Metal core for the root of a robot's flipper. Nylon will be moulded round it, and it passes the axle's torque to that nylon. Distances run outward from a shoulder on the axle.

- Axle end: 10.17 mm across, with one flat 3.97 mm from its axis, and 7.1 mm long. The shoulder behind it is 11 mm across.
- A retainer with a 16 mm head screws into the axle and must clamp this part against the shoulder, not the nylon.
- Torque: up to 6.3 N m, all of which may come to one flipper, in both directions.
- Landing on a raised flipper: 2.3 kN across the axle.
- The nylon may neither turn nor slide on it. The flipper's root has room for a core up to 20 mm across.
- Outdoors, wet. 1000 a year.

One flat carries all the torque. Its half width of 3.2 mm gives a lever of about 2.1 mm, so 6.3 N m presses with 3 kN, and the pressure peaks near 270 MPa. Nylon would crush; 420 stainless holds it without hardening, and it stands the wet.

Outside, the torque has to spread out again. I start from 17 mm hexagon bar and leave the hexagon 4.6 mm long. Over its six faces the nylon sees about 30 MPa at the peak. Both ends are turned down to 15 mm for 1.4 mm, so the nylon closes behind the hexagon on each side and can't slide.

The insert is 7.4 mm long, 0.3 mm more than the axle's end, so the retainer's head meets it before it meets the axle. The bore is 10.2 mm with its flat at 4 mm, which leaves 0.03 mm to slide on. The flat is broached right through.

The model, in build123d:

```python
"""Flipper insert."""

from build123d import *

INSERT_AF = 17
INSERT_END_D = 15
INSERT_END_L = 1.4
INSERT_L = 7.4
AXLE_END_D = 10.2
AXLE_FLAT = 4
UP = (Align.CENTER, Align.CENTER, Align.MIN)


def flatted(d, flat):
    """Section of a bore with one flat, that far out on +x."""
    with BuildSketch(mode=Mode.PRIVATE) as section:
        Circle(d / 2)
        with Locations((flat, 0)):
            Rectangle(d, d, align=(Align.MIN, Align.CENTER), mode=Mode.SUBTRACT)
    return section.sketch


def hex_piece(af, end_d, end_l, length):
    """A length of hexagon bar, turned round at both ends, so that what is moulded over it can neither turn nor slide."""
    with BuildPart(mode=Mode.PRIVATE) as piece:
        Cylinder(end_d / 2, length, align=UP)
        with BuildSketch(Plane.XY.offset(end_l)):
            RegularPolygon(af / 2, 6, major_radius=False)
        extrude(amount=length - 2 * end_l)
    return piece.part


def insert_body():
    return hex_piece(INSERT_AF, INSERT_END_D, INSERT_END_L, INSERT_L)


with BuildPart() as insert:
    add(insert_body())
    with BuildSketch():
        add(flatted(AXLE_END_D, AXLE_FLAT))
    extrude(amount=INSERT_L, mode=Mode.SUBTRACT)

result = insert.part
```
